A hood above the doors of an outdoor switchgear house keeps rain off their top edges. It is made in three lengths joined end to end. Yours is the last, and the other two will copy its section. Forty a year.

Origin: the house's near front corner at ground level, x along the front, y to the rear, the wall's face at y = 0.

- It joins the middle length at x = 3823.7 and must cover the last door, whose edge is at x = 5707.5. The house ends at 5758.
- The doors' faces stand at y = -50 and their tops at z = 2158. An open door is lifted 18 mm to come off its hinges, under the hood.
- The roof's front rim ends at z = 2312.
- A lamp's pipe, 21.3 mm thick, leaves the wall squarely at x = 5504, z = 2265, and is welded to it all round after the hood is on.

It carries nothing but its own weight and the weather.

The hood must throw water clear of the doors yet let a door be lifted off beneath it. It is one strip of 3.04 mm mild steel, laser cut, bent twice, welded to the wall and painted.

A flange up to z = 2275 lies on the wall. From it the sheet slopes down 31 mm over 105 mm, about 16°, so water runs forward. A short lip turns down at the front, where the drops fall off 58 mm ahead of the door faces. The lip ends at z = 2180. A door raised off its hinges reaches 2158 + 18 = 2176, so 4 mm remain.

The length is 1889 mm, to x = 5713, just past the last door's edge. The joint to the middle length is butt-welded and ground flush.

The lamp's pipe would run into the wall flange. A notch 31 mm wide, open at the top, leaves 5 mm beside the pipe for its weld.

The model, in build123d:

```python
"""Far rain hood, about its near end: x = 0 here is x = 3823.7 on the house; y and z are the house's own."""

import math
from build123d import *

T = 3.04  # 11 gauge sheet, bent with an inside radius of one thickness
EDGE_BREAK = 0.25  # on pieces too large to tumble, cut edges that a hand meets are sanded off before the coat
SWITCH_BAY, BAY, METER_BAY, FEEDERS = 680, 914, 508, 5
BAY_LINES = [SWITCH_BAY + BAY * i for i in range(FEEDERS + 1)]
LENGTH = BAY_LINES[-1] + METER_BAY
METER_X = LENGTH - METER_BAY / 2
HOOD, HOOD_IN = [(0, 2275), (0, 2225), (-105, 2194), (-105, 2180)], 45  # underside of the rain hood; how far it stops short of each corner
HOOD_LENGTHS = 3  # each fits the brake; they are butt-welded and ground flush
HOOD_L = (LENGTH - 2 * HOOD_IN) / HOOD_LENGTHS
HOOD_X = [HOOD_IN + HOOD_L * k for k in range(HOOD_LENGTHS)]
LAMP_Z = 2265
LAMP_STEM_D = 21.3
Z = Vector(0, 0, 1)


def side(x=0):
    """Sketch plane in y and z."""
    return Plane.YZ.offset(x)


def front(y=0):
    """Sketch plane in x and z; it extrudes toward the front."""
    return Plane.XZ.offset(-y)


def rounded_edges(points):
    """Lines and arcs round a closed outline of (u, v) or (u, v, radius)."""
    turns = []
    for before, here, after in zip(points[-1:] + points[:-1], points, points[1:] + points[:1]):
        p = Vector(*here[:2])
        if len(here) < 3:
            turns.append((p, None, p))
            continue
        a, b = ((Vector(*q[:2]) - p).normalized() for q in (before, after))
        half = math.acos(a.dot(b)) / 2
        leg = here[2] / math.tan(half)
        turns.append((p + a * leg, p + (a + b).normalized() * (here[2] / math.sin(half) - here[2]), p + b * leg))
    for (start, middle, end), following in zip(turns, turns[1:] + turns[:1]):
        if middle is not None:
            yield Edge.make_three_point_arc(start, middle, end)
        if (following[0] - end).length > 1e-6:
            yield Edge.make_line(end, following[0])


def prism(plane, points, length, mode=Mode.ADD):
    """Extrudes an outline with rounded corners."""
    extrude(plane * Face(Wire(list(rounded_edges(points)))), length, dir=plane.z_dir, mode=mode)


def fold(plane, points, length, t=T):
    """Bent sheet: the points run along one skin with the metal on their left; a third number is an inside radius other than t."""
    spots = [Vector(*p[:2]) for p in points]
    ways = [(b - a).normalized() for a, b in zip(spots, spots[1:])]
    near, far = [], []
    for given, p, a, b in zip(points, spots, ways[:1] + ways, ways + ways[-1:]):
        q = p + Z.cross(a + b) * (t / (1 + a.dot(b)))
        r, turn = given[2] if len(given) > 2 else t, a.cross(b).Z
        near.append((p.X, p.Y, r + t * (turn > 0)) if abs(turn) > 1e-9 else (p.X, p.Y))
        far.append((q.X, q.Y, r + t * (turn < 0)) if abs(turn) > 1e-9 else (q.X, q.Y))
    prism(plane, near + far[::-1], length)


def break_edges(sheet, size, longer=45):
    """Deburrs the cut edges over a given length; a size of 0 gives the piece as it leaves the machines, before the sander."""
    def is_cut(edge):
        normals = [face.normal_at(edge @ 0.5) for face, rim in rims if edge in rim]
        return normals[0].dot(normals[-1]) < 0.5

    if size:
        rims = [(face, set(face.edges())) for face in sheet.faces()]
        chamfer([edge for edge in sheet.edges() if edge.length > longer and is_cut(edge)], size)


edge = EDGE_BREAK
stem = METER_X - HOOD_X[-1]
edge = edge

with BuildPart() as hood:
    fold(side(), HOOD[::-1], HOOD_L)
    if stem:
        with BuildSketch(front()):
            SlotCenterPoint((stem, HOOD[0][1]), (stem, LAMP_Z), LAMP_STEM_D + 10)
        extrude(amount=T, mode=Mode.SUBTRACT)
    break_edges(hood, edge)

result = hood.part
```
